We need the gear that sits on each wheel axle of a skid-steered crawler and passes drive along the side. It meshes with idlers of module 1.5, 39 teeth and 20° pressure angle, 50.25 mm away.

Measure from the inner ring of the axle's bearing, 17 mm bore, which the gear must press on without touching the outer ring. The idlers' teeth lie from 0.5 to 7.5 mm. The axle offers a hexagon 11.9 mm across flats that ends at 3.7 mm. What clamps the gear bears on it at 4 mm: on some axles a 15 mm washer, on others the 18 mm hub of a bevel gear. The same gear must suit both.

Peak torque is 8 N m, in both directions, greased, in dry gas. 600 a year.

The centre distance fixes the count: 2 x 50.25/1.5 - 39 = 28 teeth, 42 mm pitch diameter. At 8 N m the tooth force is 8/0.021 = 381 N. On a 7 mm face that gives about 381/(7 x 1.5 x 0.35) = 104 MPa at the root, which C45 carries. The teeth are hobbed on a turned blank and thinned by 0.08 mm for backlash.

A 21 mm hub stands 0.5 mm proud of the teeth on the bearing side, so that it meets the inner ring only. On the other side a recess of 19 mm, 3.5 mm deep, takes either the washer or the bevel's hub, so one gear serves every axle.

The hexagon leaves no key to fit. Its grip is short, 3.7 mm, but six half-flats of 3.46 mm at a mean lever of 1.73 mm share the torque: 8,000/(6 x 3.46 x 3.7 x 1.73) = 60 MPa.

The part in CadQuery (millimetres):

```python
"""Axle gear. z = 0 is the face away from the bearing; the inner ring lies at z = 7.5, and the brief's distances run back from there."""

import math
import cadquery as cq

GEAR_HEXAGON = 12
TUB_HALF = 40.5
MODULE = 1.5
AXLE_TEETH = 28
GEAR_IN = 33
GEAR_WIDTH = 7
GEAR_RECESS = 3.5


def polar(r, angle):
    return r * math.cos(math.radians(angle)), r * math.sin(math.radians(angle))


def hexagon(across_flats):
    return cq.Workplane("XY").polygon(6, across_flats / math.cos(math.radians(30)))


def flank(module, teeth, backlash):
    """Root, lowest involute point, middle and tip of a flank, as (radius, degrees from the tooth's middle)."""
    pitch, involute = module * teeth / 2, lambda a: math.tan(a) - a
    base, root, tip = pitch * math.cos(math.radians(20)), pitch - 1.25 * module, pitch + module
    half = (math.pi * module - 2 * backlash) / (4 * pitch) + involute(math.radians(20))
    low = max(base, pitch - module)
    at = lambda r: (r, math.degrees(half - involute(math.acos(base / r))))
    return [(root, at(max(base, root))[1]), at(low), at((low + tip) / 2), at(tip)]


def gear_outline(module, teeth, backlash):
    """Involute teeth of 20 degrees, the first on +x."""
    side, outline = flank(module, teeth, backlash), cq.Workplane("XY")
    for k in range(teeth):
        up, down = ([polar(r, 360 * k / teeth + way * a) for r, a in side] for way in (-1, 1))
        outline = outline.lineTo(*up[0]) if k else outline.moveTo(*up[0])
        outline = outline.lineTo(*up[1]).threePointArc(up[2], up[3]).lineTo(*down[3])
        outline = outline.threePointArc(down[2], down[1]).lineTo(*down[0])
    return outline.close()


BACKLASH, GEAR_HUB_D, BEVEL_HUB_D = 0.08, 21, 18

result = (
    gear_outline(MODULE, AXLE_TEETH, BACKLASH)
    .extrude(GEAR_WIDTH)
    .union(cq.Workplane("XY").circle(GEAR_HUB_D / 2).extrude(TUB_HALF - GEAR_IN))
    .cut(cq.Workplane("XY").circle((BEVEL_HUB_D + 1) / 2).extrude(GEAR_RECESS))
    .cut(hexagon(GEAR_HEXAGON).extrude(TUB_HALF - GEAR_IN))
)
```
